- Lies between a quadcopter's flat body plate and the battery pack strapped below it. It stops the pack from sliding and rattling.
- One under each of two straps, 20 mm wide. Both places use the same piece.
- Glued to the plate, so it stays there when the pack comes off.
- Datum: middle of the strap, on the aircraft's centre line; y to the rear.
- The pack weighs 0.93 kg. Its cells lie fore and aft in three columns, at x 0 and ±22.9 mm, and all should be supported.
- The strap slots in the plate begin at x ±34 mm.
- At the front place, a driver must reach screws through 6.5 mm holes in the plate, at x ±13.5, y 6, while the pad stays on.
- In a hard climb the pack pulls about 35 N on the two straps together.
- Outdoors, dust, warm cells. 10,000 a year.

Rubber gives the grip and takes up small unevenness between plate and pack. I cut the pad from 1.5 mm sheet on a steel-rule die, which costs little and suits a flat shape.

It is 58 mm long, so it reaches 6 mm past the middle of the outer columns and bears on all three, while 5 mm stay free to each strap slot. Its width matches the strap's 20 mm, so the strap presses on all of it.

Two notches, 6.5 mm wide, run in from the rear edge and end in a half circle round the screw holes. Open notches leave no thin strip of rubber behind the holes, as closed ones would with under 1 mm there. The rear place doesn't need them, but they take only about 85 mm² of the bearing area, so one die serves both. The outer corners are rounded by 3 mm.

CAD program (build123d, mm):

```python
"""Pack pad."""

from build123d import *

PAD_T = 1.5
CORNER_R = 3
STANDOFF_X = 13.5
STANDOFF_YS = (-122, -16, 78)
ACCESS_D = 6.5
STRAP_W = 20
STRAP_YS = (-22, 64)
PAD_W = 58  # a pad under each strap bears on all three columns of cells


def both(points):
    """Each point and its mirror image across the middle plane."""
    return [(side * x, *rest) for x, *rest in points for side in (1, -1)]


with BuildPart() as part:
    with BuildSketch():
        RectangleRounded(PAD_W, STRAP_W, CORNER_R)
        with Locations(*both([(STANDOFF_X, STRAP_W / 2)])):  # notches under the screws of the standoffs
            SlotCenterToCenter(STRAP_W - 2 * (STANDOFF_YS[1] - STRAP_YS[0]), ACCESS_D, rotation=90, mode=Mode.SUBTRACT)
    extrude(amount=PAD_T)

result = part.part
```
